Under each arm of a toy drone a lamp shines down through an oval window, and this piece fills the window and spreads the light. We need 400,000 a year.

Take z = 0 on the flat seat at the top of the window's pocket. The pocket is 10 x 5.8 mm with rounded ends and opens downward. The seat is 0.8 mm thick and has a 3.2 mm hole at its centre. A 3 mm LED comes down through that hole; its 3.8 mm flange rests on the seat's upper side, and its dome ends at z -3.4.

The piece's outer face should continue the underside of the arm, whose surface you get as a file. Along the middle it runs from z -3.8 at the pocket's outer end to z -6.8 at the inner end. Expect knocks from landings on stones, and no load otherwise.

Light has to pass and stones may strike, so the lens is clear polycarbonate.

Its outline is 9.8 x 5.6 mm at the seat, 0.1 mm inside the pocket all round, and narrows downward by 0.6 degrees for the mould. The lower face is cut to the arm's own surface, so nothing stands out to catch.

A 3.1 mm bore, 3.6 mm deep, takes the LED's dome and leaves about 1.6 mm of plastic below it. The LED is glued in this bore from above. Its flange is wider than the hole in the seat, so it holds the lens in the pocket, and no clip or screw is needed.

A solid block almost 7 mm deep would sink as it cools. I hollow it from the top on both sides of the LED, which leaves walls of about 1.1 mm and a 5.3 mm post round the bore.

The part in build123d (millimetres):

```python
"""Light lens, where it sits in the arm: the seat, z = 0 in the brief, is at z = 88 here, and the window's centre at x = -37, y = 0, with +x toward the arm's outer end."""

import math
from functools import cache
from build123d import *

ARM = 110  # centre to rotor
ARM_ANGLES = (225, 315, 45, 135)  # front right, front left, rear left, rear right
SEAM = 99
BELLY = 67.5
WALL = 0.8  # the arm's shell, and so the seat
PLAY = 0.2  # between mouldings
POD_TOP = 107
POD_BOTTOM = 83.5
RIDGE_STEP = 10
RIDGE = [(118.6, 60), (118.4, 60.5), (117.8, 62.5), (116.6, 67), (114.8, 72), (112.8, 76.3), (110.8, 79), (108.6, 81.6), (106.4, 85.4), (105.3, 84.3), (POD_TOP, POD_BOTTOM), (POD_TOP, POD_BOTTOM)]
RIBS = [
    (0, 36, 36, 22.6, 22.6, 0.54, 0.59, 0.63),
    (2, 41.3, 29.5, 26.5, 18.9, 0.54, 0.6, 0.63),
    (9, 46, 22.4, 31.5, 16, 0.54, 0.68, 0.51),
    (24, 51, 17, 39, 14.2, 0.54, 0.74, 0.34),
    (42, 58, 14.2, 49, 13, 0.54, 0.7, 0.38),
    (58, 66, 12.4, 61.5, 12, 0.55, 0.64, 0.64),
    (72, 75, 11.3, 74, 11.3, 0.58, 0.72, 0.72),
    (83, 83, 10.8, 83, 10.8, 0.63, 0.78, 0.78),
    (91, 91, 10.8, 91, 10.8, 0.65, 0.83, 0.83),
    (96.5, 96.5, 11.6, 96.5, 11.6, 0.6, 0.87, 0.87),
    (101, 101, 14.8, 101, 14.8, 0.56, 0.91, 0.91),
    (105.5, 105.5, 16.6, 105.5, 16.6, 0.55, 0.93, 0.93),
    (ARM, ARM, 17.2, ARM, 17.2, 0.55, 0.93, 0.93),
]
CROWN, CROWN_R = (46, 30), (175, 95)  # the dome in which the ridges meet: half length and width, and its radii along and across
SKIN_DRAFT = 1.5
RIB_STEPS = 10
LIGHT_X = -37
LIGHT = (10, 5.8)
LIGHT_SEAT = 88
LED_D, LED_Z = 3, LIGHT_SEAT + WALL


def slope(angle):
    return math.tan(math.radians(angle))


def outline(half_x, half_y, r):
    face = Face(Wire.make_polygon([(half_x, half_y), (-half_x, half_y), (-half_x, -half_y), (half_x, -half_y)]))
    return face.fillet_2d(r, face.vertices()) if r else face


class Post(BasePartObject):
    """A boss, pin or cored hole of diameter d at z0; it widens by the draft toward z1."""

    def __init__(self, d, z0, z1, draft=0, mode=Mode.ADD):
        plane, grown = Plane((0, 0, z0), (1, 0, 0), (0, 0, z1 - z0)), abs(z1 - z0) * slope(draft)
        solid = Solid.make_cone(d / 2, d / 2 + grown, abs(z1 - z0), plane) if draft else Solid.make_cylinder(d / 2, abs(z1 - z0), plane)
        super().__init__(solid, mode=mode)


class Pad(BasePartObject):
    """A rib, pad or pocket with that outline at z0 and corners of radius r; it widens by the draft toward z1."""

    def __init__(self, x0, x1, y0, y1, z0, z1, draft=0, r=0, mode=Mode.ADD):
        base, tip, grown = (z1, z0, abs(z1 - z0) * slope(draft)) if draft > 0 else (z0, z1, 0)
        face, way = outline(abs(x1 - x0) / 2 + grown, abs(y1 - y0) / 2 + grown, r and r + grown), (0, 0, abs(z1 - z0))
        solid = Solid.extrude_taper(face, way, abs(draft)) if draft else Solid.extrude(face, way)
        super().__init__(solid.transform_shape(Plane(((x0 + x1) / 2, (y0 + y1) / 2, base), (1, 0, 0), (0, 0, tip - base)).reverse_transform), mode=mode)


def fair(rows, u):
    """The row at any place u, on the cubic spline that the rows control; the first and the last row only set its end slopes."""
    k = min(max(int(u), 0), len(rows) - 4)
    t = u - k
    weights = ((1 - t) ** 3, 3 * t ** 3 - 6 * t * t + 4, -3 * t ** 3 + 3 * t * t + 3 * t + 1, t ** 3)
    return [sum(w * v for w, v in zip(weights, column)) / 6 for column in zip(*rows[k:k + 4])]


def ridge_z(along, side):
    return fair([RIDGE[1], *RIDGE, RIDGE[-2]], along / RIDGE_STEP)[side < 0]


def skin_at(u, t, hand, side):
    """A point of the skin: u counts the ribs, t runs from the seam to the ridge; hand is 1 on the nose side, -1 on the flank; side is 1 above the seam, -1 below."""
    first, last = RIBS[1], RIBS[-2]
    before = (-first[0], first[2], first[1], first[4], first[3], *first[5:])
    after = (2 * ARM - last[0], 2 * ARM - last[1], last[2], 2 * ARM - last[3], *last[4:])
    rib = fair([before, *RIBS, after], u)
    full = rib[5] if side > 0 else rib[6 if hand > 0 else 7]
    ridge = Vector(rib[0], 0, SEAM)
    out = Vector(rib[2 - hand], hand * rib[3 - hand], SEAM) - ridge
    high = ridge_z(rib[0], side) - SEAM
    shoulder = high + (ridge_z(rib[0] + 0.5, side) - ridge_z(rib[0] - 0.5, side)) * out.X * full
    poles = ((1, 0), (1 - slope(SKIN_DRAFT) * abs(shoulder) * full / abs(out.Y), full * shoulder), (full, shoulder), (0, high))
    weights = ((1 - t) ** 3, 3 * t * (1 - t) ** 2, 3 * t * t * (1 - t), t ** 3)
    across, up = (sum(w * pole[k] for w, pole in zip(weights, poles)) for k in (0, 1))
    at = ridge + out * across
    if side > 0:
        forward, sideways = (at.X + at.Y) / math.sqrt(2), (at.X - at.Y) / math.sqrt(2)
        crown = ridge_z(0, 1) - SEAM - forward ** 2 / (2 * CROWN_R[0]) - sideways ** 2 / (2 * CROWN_R[1])
        up += (crown - up) * max(1 - (forward / CROWN[0]) ** 2 - (sideways / CROWN[1]) ** 2, 0) ** 2
    return at + Vector(0, 0, up)


def under_skin(u, t, hand, side, depth):
    """The point that lies depth under the skin."""
    along = skin_at(u + 0.01, t, hand, side) - skin_at(u - 0.01, t, hand, side)
    normal = along.cross(skin_at(u, t + 0.001, hand, side) - skin_at(u, t - 0.001, hand, side)) * (-hand * side)
    if u == 0:
        mirror_normal = Vector(1, -hand, 0).normalized()
        normal -= mirror_normal * normal.dot(mirror_normal)
    normal = Vector(normal.X * (u < len(RIBS) - 1) * (u > 0 or t < 1), normal.Y * (t < 1), normal.Z * (t > 0))
    return skin_at(u, t, hand, side) - normal.normalized() * depth


def rib_edge(u, hand, side, depth):
    at = lambda t: under_skin(u, t, hand, side, depth)
    if not depth:
        at = lambda t: skin_at(u, t, hand, side)
    steps = [k / RIB_STEPS for k in range(RIB_STEPS + 1)]
    ways = [skin_at(u, t + 0.0001, hand, side) - skin_at(u, t - 0.0001, hand, side) for t in (0, 1)]
    ways = [way.normalized() * (at(t + 0.002) - at(t + 0.001)).length * 1000 for way, t in zip(ways, (0, 0.997))]
    return Edge.make_spline([at(t) for t in steps], ways, parameters=steps, scale=False)


ARMS = [Rot(0, 0, angle) * Pos(ARM, 0, 0) for angle in ARM_ANGLES]


@cache
def hull(side, depth=0):
    """The solid between the seam and the skin on that side, or the room that lies depth under the skin."""
    places = [k / 2 for k in range(2 * len(RIBS) - 1)]
    arm = Shell.make_loft([Wire([rib_edge(u, 1, side, depth), rib_edge(u, -1, side, depth)]) for u in places])
    pod = Face.revolve(rib_edge(places[-1], -1, side, depth), 180, Axis((ARM, 0, 0), (0, 0, 1)))
    faces = [face.rotate(Axis.Z, 45) for face in (*arm.faces(), pod)]
    faces += [face.mirror(Plane.YZ) for face in faces]
    faces += [face.mirror(Plane.XZ) for face in faces]
    skin = Shell(faces)
    rim = [edge for edge in skin.edges() if abs(edge.center().Z - SEAM) < 0.01]
    solid = Solid(Shell([*skin.faces(), Face(Wire(rim))]))
    if side < 0:
        solid = solid.split(Plane.XY.offset(BELLY + depth), Keep.TOP)
    return solid


def light_outline(more, z0, z1, draft=0, mode=Mode.ADD):
    half_l, half_w = (size / 2 + more for size in LIGHT)
    Pad(LIGHT_X - half_l, LIGHT_X + half_l, -half_w, half_w, z0, z1, draft, r=half_w - 0.4, mode=mode)


skin, room = (ARMS[2].inverse() * hull(-1, depth) for depth in (0, 1.1))
with BuildPart() as hollow:
    light_outline(-PLAY / 2 - 1.1, LIGHT_SEAT, SEAM - 20, -0.6)
    add(room, mode=Mode.INTERSECT)
    with Locations((LIGHT_X, 0)):
        Post(5.3, LIGHT_SEAT, SEAM - 20, 0.6, mode=Mode.SUBTRACT)
with BuildPart() as lens:
    light_outline(-PLAY / 2, LIGHT_SEAT, SEAM - 20, -0.6)
    add(skin, mode=Mode.INTERSECT)
    add(hollow.part, mode=Mode.SUBTRACT)
    with Locations((LIGHT_X, 0)):
        Post(LED_D + 0.1, LIGHT_SEAT, LED_Z - 4.4, mode=Mode.SUBTRACT)  # takes a T-1 LED, whose flange holds the lens in the shell

result = lens.part
```
